An inspection camera and its ring light ride on a robot's tool face. Datum: the face's centre, Z outward. The camera looks along -X. Yearly need: 1,200.

- Tool face: 40 mm spigot, 6 mm high; four M5 threads 10 deep on 31.5 mm, at 45° to X; 5 mm pin hole at X = 15.75.
- Camera: 29 mm square, X = 21 to -21, axis at Z = 32. Two M3 threads in its +Y side, on the axis, at X = -18 and 3.
- Lens: up to 29 mm across, ahead of the camera. It is screwed on last, from the front.
- Ring light: four posts end at X = -30, at Y = ±21, Z = 18 and 46, each taking an M3 screw from behind.
- Masses: camera and lens 145 g, light and posts 96 g. Acceleration up to 5 g.
- The camera must return to the same aim after removal. Indoors.

The aim depends on the faces that hold camera and light, so I mill them all in one piece of 6061-T6 and anodise it. A casting would need the same faces machined.

A 40 mm recess and a 5 mm pin fix the bracket on the tool face, so it returns to the same place. Four M5 screws clamp 8 mm of metal. Their heads sit in wells under the camera, which goes on afterwards.

The camera rests on a pedestal at Z = 17.5, half its height below the axis, against a 3.5 mm side wall with the two M3 screws. At 5 g it pulls with 0.145 x 49 = 7 N.

In front stands a 5 mm plate for the light's posts, which pull with 0.096 x 49 = 4.7 N. A 32 mm window in it passes the 29 mm lens. The space beside the pedestal and behind the wall is milled away to save weight. Two further M3 threads in the flank can take a sensor.

CAD program (build123d, mm):

```python
"""Camera bracket. The centre of the tool face, the brief's datum, lies at z = 130 here; the axes point the same way."""

import math
from collections import namedtuple
from build123d import *

LEAD_IN = 0.5
PIN_LEAD_IN = 0.3
TIGHT = 0.02
PITCH = {2: 0.4, 2.5: 0.45, 3: 0.5, 4: 0.7, 5: 0.8, 6: 1, 8: 1.25, 10: 1.5}
CLEARANCE = {2: 2.4, 2.5: 2.9, 3: 3.4, 4: 4.5, 5: 5.5, 6: 6.6, 8: 9, 10: 11}
SEAL_SLOPE = 76  # the lead-in for an O-ring, from the face
UP = Rot(0, 0, 0)
DOWN = Rot(180, 0, 0)
FAR = Rot(-90, 0, 0)
NEAR = Rot(90, 0, 0)
FRONT = Rot(0, -90, 0)
ON_FLOOR = (Align.CENTER, Align.CENTER, Align.MIN)
ISO_FLANGE = 40
ISO_CIRCLE = 31.5
ISO_PIN = 5
ISO_DEPTH = 5.5
HEAD_END = 130
CAMERA = 29
CAMERA_AXIS = 162
CAMERA_SCREWS = ((-18, 0), (3, 0))
SHELF = (-30, -25)
LIGHT_POSTS = tuple((y, CAMERA_AXIS + z) for y in (-21, 21) for z in (-14, 14))


def several(places):
    return [places] if isinstance(places, Location) else list(places)


def bolt_circle(place, d, count, first=None):
    """Places on a circle round the place's axis; unless the first angle is given, they straddle its x axis."""
    first = 180 / count if first is None else first
    return [place * Rot(0, 0, first + 360 * k / count) * Pos(d / 2, 0, 0) for k in range(count)]


def spots(place, points):
    return [place * Pos(u, v, 0) for u, v in points]


def rod(d, z0, z1, places=UP, mode=Mode.ADD):
    with Locations(*(place * Pos(0, 0, z0) for place in several(places))):
        Cylinder(d / 2, z1 - z0, align=ON_FLOOR, mode=mode)


def block(x0, x1, y0, y1, z0, z1, place=UP, mode=Mode.ADD):
    with Locations(place * Pos(x0, y0, z0)):
        Box(x1 - x0, y1 - y0, z1 - z0, align=Align.MIN, mode=mode)


def rounded(place, width, length, corner):
    with BuildSketch(Plane(place)) as outline:
        if 2 * corner == length:
            SlotOverall(width, length)
        else:
            RectangleRounded(width, length, corner)
    return outline.sketch


def pad(place, width, length, corner, z0, z1, mode=Mode.ADD):
    extrude(rounded(place * Pos(0, 0, z0), width, length, corner), z1 - z0, mode=mode)


def spun(points, mode=Mode.ADD):
    """A profile (r, z), revolved about z."""
    with BuildSketch(Plane.XZ) as profile:
        Polygon(*points, align=None)
    revolve(profile.sketch, Axis.Z, mode=mode)


Cut = namedtuple("Cut", "kind name places size depth over inner through", defaults=(0, 0, False))


def drilled(name, places, d, depth, over=0.5):
    return Cut("drill", name, several(places), d, depth, over, through=True)


def counterbored(name, places, d, depth, over=0.5):
    return Cut("counterbore", name, several(places), d, depth, over)


def tapped(name, places, m, depth, through=False, over=0.5):
    return Cut("tap", name, several(places), m, depth, over, through=through)


def reamed(name, places, d, depth, through=False):
    return Cut("ream", name, several(places), d, depth, through=through)


def bored(name, place, d, depth, cored=0, through=False):
    """An H7 seat with a lead-in."""
    return Cut("bore", name, [place], d, depth, inner=cored, through=through)


def milled(name, places, size, over, cored=0):
    """A floor at the place, round or (width, length, corner), cleared so high above it."""
    return Cut("pocket", name, several(places), size, 0, over, cored)


def pilot_hole(cut):
    """Diameter and depth of the drilled hole under a thread or a reamed seat."""
    if cut.kind == "tap":
        return round(cut.size - PITCH[cut.size] + 0.01, 1), cut.depth + 2 * PITCH[cut.size]
    return round(cut.size - (0.2 if cut.size < 13 else 0.5), 1), cut.depth + 1


def removed(cut):
    """What one cut takes away, about its own mouth."""
    with BuildPart() as chips:
        if cut.kind == "arc":
            radius, width, sweep = cut.size
            with BuildSketch():
                SlotArc(Edge.make_circle(radius, start_angle=0, end_angle=sweep), width)
            extrude(amount=cut.over, dir=(0, 0, 1))
        elif cut.kind == "flat":
            Box(*cut.size, cut.over, align=ON_FLOOR)
        elif cut.kind == "outline":
            rod(2 * cut.size[0], 0, cut.over)
            pad(UP, *cut.size, 0, cut.over, Mode.SUBTRACT)
        elif isinstance(cut.size, tuple):
            pad(UP, *cut.size, 0, cut.over)
        elif cut.kind == "island":
            rod(cut.size, 0, cut.over)
            rod(cut.inner, 0, cut.over, mode=Mode.SUBTRACT)
        elif cut.kind == "back":
            rod(cut.size, -cut.depth - cut.over, -cut.depth)
        elif cut.kind == "slope":
            with Locations((0, 0, -cut.depth)):
                Cone(cut.inner / 2, cut.size / 2 - LEAD_IN, 2 * LEAD_IN * math.tan(math.radians(SEAL_SLOPE)), align=ON_FLOOR)
        elif cut.kind == "mouth":
            with BuildSketch(Plane.XZ):
                Rectangle(cut.size / 2 + cut.depth, cut.depth, align=(Align.MIN, Align.MAX))
                with Locations((cut.size / 2 + cut.depth, -cut.depth)):
                    Circle(cut.depth, mode=Mode.SUBTRACT)
            revolve(axis=Axis.Z)
        else:
            r, end = cut.size / 2, -cut.depth - 0.5 * cut.through
            lead = {"bore": LEAD_IN, "ream": PIN_LEAD_IN, "sink": cut.inner / 2 - r}.get(cut.kind)
            mouth = [(0, 0), (r + lead, 0), (r, -lead)] if lead else [(0, cut.over), (r, cut.over)]
            floor = [(0, end)]
            if cut.kind in ("tap", "ream") and not cut.through:
                d, depth = pilot_hole(cut)
                floor = [(d / 2, end), (d / 2, -depth), (0, -depth - d / 2 * math.tan(math.radians(20)))]
            spun([*mouth, (r, end), *floor])
    return chips.solid()


def machine(cuts):
    """Takes the cuts off the piece: faces, then bores, then holes."""
    for kinds in (("pocket", "island", "outline", "back", "flat"), ("bore", "arc", "counterbore"), ("drill", "sink", "tap", "ream", "slope", "mouth")):
        if chips := [shape.moved(place) for cut in cuts if cut.kind in kinds for shape in [removed(cut)] for place in cut.places]:
            add(chips, mode=Mode.SUBTRACT)


def level(z, turn=UP):
    return Pos(0, 0, z) * turn


ISO_PIN_AT = Pos(ISO_CIRCLE / 2, 0, 0)
BRACKET_FROM, BRACKET_GRIP, CAMERA_SEAT = HEAD_END - ISO_DEPTH, 8, CAMERA_AXIS - CAMERA / 2
BRACKET_HALF, BRACKET_TOP, SHELF_END, PEDESTAL = 26, 25, CAMERA_AXIS + 19, 18
CAMERA_WALL, WALL_TOP = 3.5, CAMERA_AXIS + 5  # the camera is screwed to a wall on its far side
LIGHT_AXIS, WALL_BACK = Pos(SHELF[0], 0, CAMERA_AXIS) * FRONT, Pos(0, CAMERA / 2 + CAMERA_WALL, CAMERA_AXIS) * FAR
BRACKET_SPARES = spots(Pos(0, -BRACKET_HALF, HEAD_END + 1) * NEAR, ((-18, 0), (18, 0)))  # two screws in the flank take a second light or a sensor
BRACKET_CUTS = [
    bored("recess for the head's spigot", level(BRACKET_FROM, DOWN), ISO_FLANGE, ISO_DEPTH),
    reamed("tool pin", level(HEAD_END) * ISO_PIN_AT * DOWN, ISO_PIN - TIGHT, 5),
    drilled("tool screws", bolt_circle(level(HEAD_END, DOWN), ISO_CIRCLE, 4), CLEARANCE[5], BRACKET_GRIP),
    milled("top of the wall", Pos(SHELF[1] + 35, 0, WALL_TOP), (70, 2 * BRACKET_HALF + 22, 10.5), SHELF_END - WALL_TOP + 1),
    milled("seat of the camera", Pos(SHELF[1] + 35, CAMERA / 2 - 27, CAMERA_SEAT), (70, 54, 10.5), WALL_TOP - CAMERA_SEAT),
    milled("corner of the seat", Pos(SHELF[1] + 7, CAMERA / 2 - 7, CAMERA_SEAT), (14, 14, 3.25), WALL_TOP - CAMERA_SEAT),
    milled("flank of the pedestal", Pos(SHELF[1] + 30, -PEDESTAL / 2 - 13, HEAD_END + BRACKET_GRIP), (60, 26, 8.5), CAMERA_SEAT - HEAD_END - BRACKET_GRIP),
    milled("back of the wall", WALL_BACK * Pos(SHELF[1] + 30, 0), (60, 2 * (CAMERA_AXIS - HEAD_END - BRACKET_GRIP), 6.5), BRACKET_HALF - CAMERA / 2 - CAMERA_WALL + 0.5),
    counterbored("wells of the tool screws", bolt_circle(level(WALL_TOP), ISO_CIRCLE, 4), 9.5, WALL_TOP - HEAD_END - BRACKET_GRIP),
    drilled("camera screws", spots(WALL_BACK, CAMERA_SCREWS), CLEARANCE[3], CAMERA_WALL), tapped("screws in the flank", BRACKET_SPARES, 3, 5),
    milled("window for the lens", LIGHT_AXIS * level(SHELF[0] - SHELF[1] - 3.5), CAMERA + 3, SHELF[1] - SHELF[0] + 3.5),
    drilled("light post screws", [Pos(SHELF[0], y, z) * FRONT for y, z in LIGHT_POSTS], CLEARANCE[3], SHELF[1] - SHELF[0])]

with BuildPart() as bracket:
    block(SHELF[0], BRACKET_TOP, -BRACKET_HALF, BRACKET_HALF, BRACKET_FROM, SHELF_END)
    machine(BRACKET_CUTS)

result = bracket.part
```
